This shell passes the right thigh's push to the leg frame. Datum: the thigh's axis, level with the middle of the frame's block.

The padded thigh is 141 mm across below +20 mm and 155 mm above +61 mm; it enters from behind. The block, 36 mm wide and 38 mm high, needs a flat 84.85 mm out on the outer side, centred 20 mm behind the axis. Its four screws stand 22 by 24 mm apart, centred 22 mm behind the axis. From +46 mm up, a sliding rail passes 80 mm out, 9 to 35 mm behind the axis.

Two straps, 38 mm wide and 1.5 mm thick: the one at −11 mm must pull the shell onto the thigh; the one at +95 mm is wound round shell and frame. Stay between −60 and +165 mm.

At the hip's stop the thigh pushes with 203 N, fore and aft. Build five a year.

Five a year with a fitted shape, a boss and strap bars call for laser-sintered PA12, in one piece and without a mould.

The wall is 2.5 mm and covers 125° to each side of the front, so the thigh enters from behind. A window, 54 mm high with 20 mm corners, opens the front between the two bands. The block's push therefore runs through the lower band, from the boss to the front, and there the wall swells to 12 mm. With 9 mm, I estimate about 50 MPa at the window's edge at 203 N, slightly over PA12's 48. Bending stress falls with the square of the wall, so 12 mm leaves about 30 MPa. The shell still needs a load test before release.

The boss has four 2.3 mm pilot holes for thread-forming screws. The lower strap doubles back round two bars of 8 by 3 mm, one just ahead of the boss and one on a tab behind it, so tightening draws the shell inward. The upper band is 160 mm across and passes under the rail.

The part in CadQuery (millimetres):

```python
"""Thigh shell right. Upright about the thigh's own axis, with x forward; the outer side is -y. The brief's datum, level with the middle of the frame's block, lies at z = -343. Its lower band is thickest between the front and the boss, through which the hip's stop loads it."""

import math
import cadquery as cq

PILOT_HOLE = 2.3  # for 2.9 mm screws in PA12
BIG_EAR = 22
FLANGE = 1
END_PLAY = 0.3
THRUST = FLANGE + END_PLAY / 2
BIG_LAP = BIG_EAR / 2 + THRUST
BAR = 12
THIGH_FLOOR = 4
CUFF_BLOCK_Y = -343
CUFF_BLOCK = (-16, 20, 38, 15)
CUFF_SCREWS = [(x, y) for x in (-11, 11) for y in (-12, 12)]
SHELL_T = 2.5
STRAP_W = 38
STRAP_T = 1.5
LOOP_BAR, LOOP_POST, LOOP_PLAY, LAP_GAP = (8, 3), 5, 0.3, 0.1  # the bars on the shells round which the straps double back
THIGH_CUFF_AT, THIGH_UPPER_R, THIGH_LOWER_R = (22, 0, -113), 80, 73
THIGH_WINDOW = (-333, -279)
THIGH_BULGE = (9.5, -45)  # the shell's lower band is thickest between boss and front: by so much, at so many degrees from the front
THIGH_STRAPS, THIGH_LOOPS, THIGH_TAB = (-248, -354), (-88, 227), (218, 238)  # loops and tab in degrees from the front
THIGH_EDGES = [(0, -378, -229), (25, -379, -224), (50, -382, -212), (75, -387, -198), (100, -390, -190), (125, -386, -198)]
BAR_Z = -BIG_LAP - THIGH_FLOOR - BAR / 2


def polar(radius, degrees):
    return radius * math.cos(math.radians(degrees)), radius * math.sin(math.radians(degrees))


def wrap(radius, rows):
    """A band round Z that trims a cuff: rows are (degrees, bottom, top), and its edges are square to the cylinder."""
    return cq.Solid.makeLoft([
        cq.Wire.makePolygon(
            [cq.Vector(*polar(radius + dr, a), z) for dr, z in ((-18, low), (12, low), (12, high), (-18, high))],
            close=True,
        )
        for a, low, high in rows
    ])


def both_sides(rows):
    return [(-a, *rest) for a, *rest in reversed(rows[1:])] + list(rows)


def strap_loop(radius, angle, way, z, width=STRAP_W, bulge=(0, 0)):
    """A bar on two posts, for a strap at that height; it may stand on a bulge of the shell."""
    half = width / 2 + 1
    reach = radius + STRAP_T + LOOP_BAR[1] / 2 + LOOP_PLAY + LAP_GAP
    back_angle = angle + way * math.degrees((LOOP_BAR[0] - LOOP_BAR[1]) / reach)
    x, y = polar(*bulge)
    corners = [polar(radius - 0.5, angle), polar(reach, angle), polar(reach, back_angle), polar(radius - 0.5, back_angle)]
    corners = [(x + px, y + py) for px, py in corners][::way]

    (x0, y0), (x1, y1) = corners[1:3]
    loop = (
        cq.Workplane("XY", origin=((x0 + x1) / 2, (y0 + y1) / 2, z - half))
        .slot2D(math.hypot(x1 - x0, y1 - y0) + LOOP_BAR[1], LOOP_BAR[1], math.degrees(math.atan2(y1 - y0, x1 - x0)))
        .extrude(2 * half)
    )
    for post in (z - half - LOOP_POST, z + half):
        loop = loop.union(
            cq.Workplane("XY", origin=(0, 0, post))
            .polyline(corners)
            .close()
            .offset2D(LOOP_BAR[1] / 2)
            .extrude(LOOP_POST)
        )
    return loop


def cuff_boss(x, z, width, height, face, radius):
    """A flat on a cuff's outer side, at y = -face, for the block that carries it."""
    return (
        cq.Workplane("XZ", origin=(x, -radius / 2, z))
        .rect(width, height)
        .extrude(face - radius / 2)
        .edges("|Y")
        .fillet(4)
        .cut(cq.Workplane("XY").cylinder(1000, radius - 1))
    )


low, high = THIGH_WINDOW
back, front, height, _ = CUFF_BLOCK
outside = [(THIGH_UPPER_R, -170), (THIGH_UPPER_R, high - 3), (THIGH_LOWER_R, low + 10), (THIGH_LOWER_R, -410)]
top, bottom = outside[0][1], outside[-1][1]


def turned(wall):
    """The solid inside the shell's outside, less a wall."""
    return (
        cq.Workplane("XZ")
        .polyline([(r - wall, z) for r, z in outside] + [(0, bottom), (0, top)])
        .close()
        .revolve(360, (0, 0, 0), (0, 1, 0))
    )


shell = (
    cq.Workplane("XY", origin=(*polar(*THIGH_BULGE), bottom))
    .circle(THIGH_LOWER_R)
    .extrude(high - 5 - bottom)  # ends below the window's top, so that no sharp sliver is left at its corner
    .union(turned(0))
    .cut(turned(SHELL_T))
    .intersect(cq.Workplane(obj=wrap(THIGH_UPPER_R, both_sides(THIGH_EDGES))))
)

window = (
    cq.Workplane("XY", origin=((8 + 140) / 2, 0, (low + high) / 2))
    .box(140 - 8, 200, high - low)
    .edges("|Y")
    .fillet(20)
)
shell = shell.cut(window)

# a tab for the lower strap's rear loop
reach = STRAP_W / 2 + LOOP_POST + 2
sector = (
    cq.Workplane("XY", origin=(0, 0, -500))
    .polyline([(0, 0), *[polar(2 * THIGH_LOWER_R, a) for a in THIGH_TAB]])
    .close()
    .extrude(500)
)
tab = (
    cq.Workplane("XY", origin=(0, 0, THIGH_STRAPS[1] - reach))
    .circle(THIGH_LOWER_R)
    .circle(THIGH_LOWER_R - SHELL_T)
    .extrude(2 * reach)
    .intersect(sector)
)
shell = shell.union(tab)

for angle, way, bulge in zip(THIGH_LOOPS, (1, -1), (THIGH_BULGE, (0, 0))):
    shell = shell.union(strap_loop(THIGH_LOWER_R, angle, way, THIGH_STRAPS[1], bulge=bulge))

x = -THIGH_CUFF_AT[0]
face = BAR_Z - BAR / 2 - THIGH_CUFF_AT[2]
shell = shell.union(cuff_boss(x + (back + front) / 2, CUFF_BLOCK_Y, front - back, height, face, THIGH_LOWER_R))

# through boss and bulge, which would else fill the holes' ends
holes = (
    cq.Workplane("XZ", origin=(x, -face, CUFF_BLOCK_Y))
    .pushPoints(CUFF_SCREWS)
    .circle(PILOT_HOLE / 2)
    .extrude(-8.5)
)
result = shell.cut(holes)
```
